In the foot of a disinfection cabinet, a spill tank 528 mm long and 53 mm wide slides out sideways by hand, and this part carries it. It also keeps a hand in the tank's opening from reaching a fan behind. Heights are from the tank's underside, depths from its middle plane. In front, a 439 mm steel rail has its near face at 29 mm and spans heights -11 to 14. Two rails 25 mm wide, centred 232 mm to each side, have their undersides at 265. Behind, a closed box 424 mm wide has its face at 32 mm, from height 124 upward. A plate at heights 253 to 255 begins 244.5 mm to each side. The outer walls are 537 mm apart. The full tank weighs about 7 kg and may drip peroxide. 120 a year.

One folded trough does both jobs. It is 1 mm stainless 304, laser-cut with two bends and welded to the rails.

The walls stand 56 mm apart inside, which leaves the tank 1.5 mm on each side. The front wall is low and lies against the front rail. The rear wall rises to the undersides of the two upper rails. That makes it the fan's guard, and as a deep upright web it also keeps the long floor from sagging under 70 N.

Where the box already closes the way to the fan, the rear wall needs no metal. A notch 400 mm wide starts at height 122, and the box laps it by 12 mm at each side. The upper corners are cut back to 242.5 mm from the middle, 2 mm clear of the plate. The trough is as long as the tank, 528 mm, and supports it from end to end.

The model, in CadQuery:

```python
"""Tank rack. The origin is on the ground, at the cabinet's centre, and the front is towards -Y: the tank's underside is at z = 145, and its middle plane at y = -197."""

import cadquery as cq

BODY_Z = 405
CASTER_H = 98
BASE_T = 5
BAND_H = 23
BASE_TOP = CASTER_H + BAND_H + BASE_T
SPACER_H = 5
TANK_L = 528
TANK_Z = 145
RACK_T, RACK_REAR, RACK_NOTCH_W, RACK_NOTCH_Z = 1, -168, 400, 267  # its rear wall keeps hands from the fan; the catalyst box closes the notch
TUBE = 25
TUBE_R = 3
POST_X, POST_Y = 232, 238.5
FLOOR_Z = BASE_TOP + SPACER_H
FLOOR_T = 3
FRAME_Z = FLOOR_Z + FLOOR_T
SHELF_Z = 435
RIM_Z = BODY_Z - 7

front, rear = TUBE / 2 - POST_Y, RACK_REAR - RACK_T / 2
lip_top, rear_top = FRAME_Z + TUBE - TUBE_R, SHELF_Z - TUBE

rack = (
    cq.Workplane("YZ")
    .polyline([
        (front, lip_top),
        (front, TANK_Z - RACK_T),
        (RACK_REAR, TANK_Z - RACK_T),
        (RACK_REAR, rear_top),
        (RACK_REAR - RACK_T, rear_top),
        (RACK_REAR - RACK_T, TANK_Z),
        (front + RACK_T, TANK_Z),
        (front + RACK_T, lip_top),
    ])
    .close()
    .extrude(TANK_L / 2, both=True)
    .faces(">Z[1]").edges("|X").fillet(RACK_T)
    .faces("<Z").edges("|X").fillet(2 * RACK_T)
)

notch = (
    cq.Workplane("XY", origin=(0, rear, SHELF_Z))
    .box(RACK_NOTCH_W, 2 * RACK_T, 2 * (SHELF_Z - RACK_NOTCH_Z))
    .edges("|Y").fillet(8)
)

# clears the rim plate
rim_notches = (
    cq.Workplane("XY", origin=(0, rear, RIM_Z - 1))
    .pushPoints([(-TANK_L / 2, 0), (TANK_L / 2, 0)])
    .box(TANK_L - 2 * POST_X - TUBE + 4, 2 * RACK_T, SHELF_Z - RIM_Z + 1, centered=(True, True, False))
)

result = rack.cut(notch).cut(rim_notches)
```
